We need the hand adjuster for a sprung ankle in a walking exoskeleton. It screws down through an arm and presses on a spring's cap, which sets the angle at which the ankle rests.

Heights are from the ankle axis. The arm has an M8 through thread, 30 mm ahead of the axis, from 4 below to 10 above. At the normal setting the adjuster's tip stands 12 below, in a round hollow of the cap, 13.5 mm wide and 2 deep. It must travel 6.7 mm further down, where the cap lands on a post. A second M8 screw, 30 mm behind the axis, presses on a spring of its own; with that turned in as far, the ankle is rigid. The leg's neck rises 17 mm behind the adjuster's centre line.

In the rigid setting it carries 6.4 kN along its axis. A therapist turns it by hand, indoors. Make 200 a year.

The thread, the travel and the 6.4 kN settle the lower end; fingers settle the upper.

I turn it in one piece from 7075-T6. 6.4 kN is 175 MPa on the M8 stress area of 36.6 mm² and 226 on the tip's 6 mm face, under the alloy's yield of about 500.

The thread is 30 mm long. Fully turned in, the arm grips it between 14.7 and 28.7 mm from the tip, so it never runs out. A 6.2 mm neck ends the thread, above the loaded length. The collar over it still stands 4.3 mm clear of the arm at the lowest setting.

On a plain thread, only friction would keep the setting while each step loads and eases the spring. So the thread gets a nylon patch between 15 and 22 mm from the tip, where the arm grips it at the normal and at the rigid setting. Turning wears the patch; a knob that has come to turn loosely is renewed.

The head is 24 mm across and 14 high, which leaves 5 mm to the leg's neck. Six milled flutes, 2 mm deep, give the fingers a hold. Both ends have a 1 mm chamfer, which also leads the tip into the thread.

The part in FreeCAD (millimetres):

```python
"""Ankle knob. Turned against the rear screw, it sets the angle at which the ankle rests.
Turned in together with it, it brings the caps nearer their posts and stiffens the ankle: after five turns and a third it is rigid.
Z runs up from the knob's tip, which stands 12 below the ankle axis at the normal setting."""

import math

import FreeCAD as App
import Part
from FreeCAD import Vector


def polar(radius, angle):
    return radius * math.cos(math.radians(angle)), radius * math.sin(math.radians(angle))


def drill(shape, spots, d, start, end):
    return shape.cut([Part.makeCylinder(d / 2, end - start, Vector(x, y, start)) for x, y in spots])


def turn(steps, edge):
    """A round body about Z from steps (diameter, z from, z to), with chamfered ends."""
    line = [(d / 2, z) for d, *ends in steps for z in ends]
    (r0, z0), (r1, z1) = line[0], line[-1]
    line = [(r0 - edge, z0), (r0, z0 + edge), *line[1:-1], (r1, z1 - edge), (r1 - edge, z1)]
    corners = [Vector(r, 0, z) for r, z in [(0, z0), *line, (0, z1), (0, z0)]]
    return Part.Face(Part.makePolygon(corners)).revolve(Vector(0, 0, 0), Vector(0, 0, 1), 360)


ANKLE_KNOB = [(8, 0, 30), (6.2, 30, 33), (14, 33, 36), (24, 36, 50)]  # the M8 thread gets a nylon patch from 15 to 22

knob = turn(ANKLE_KNOB, edge=1)
knob = drill(knob, [polar(14.5, 60 * k) for k in range(6)], 9, *ANKLE_KNOB[-1][1:])

result = knob.removeSplitter()
Part.show(result)
```
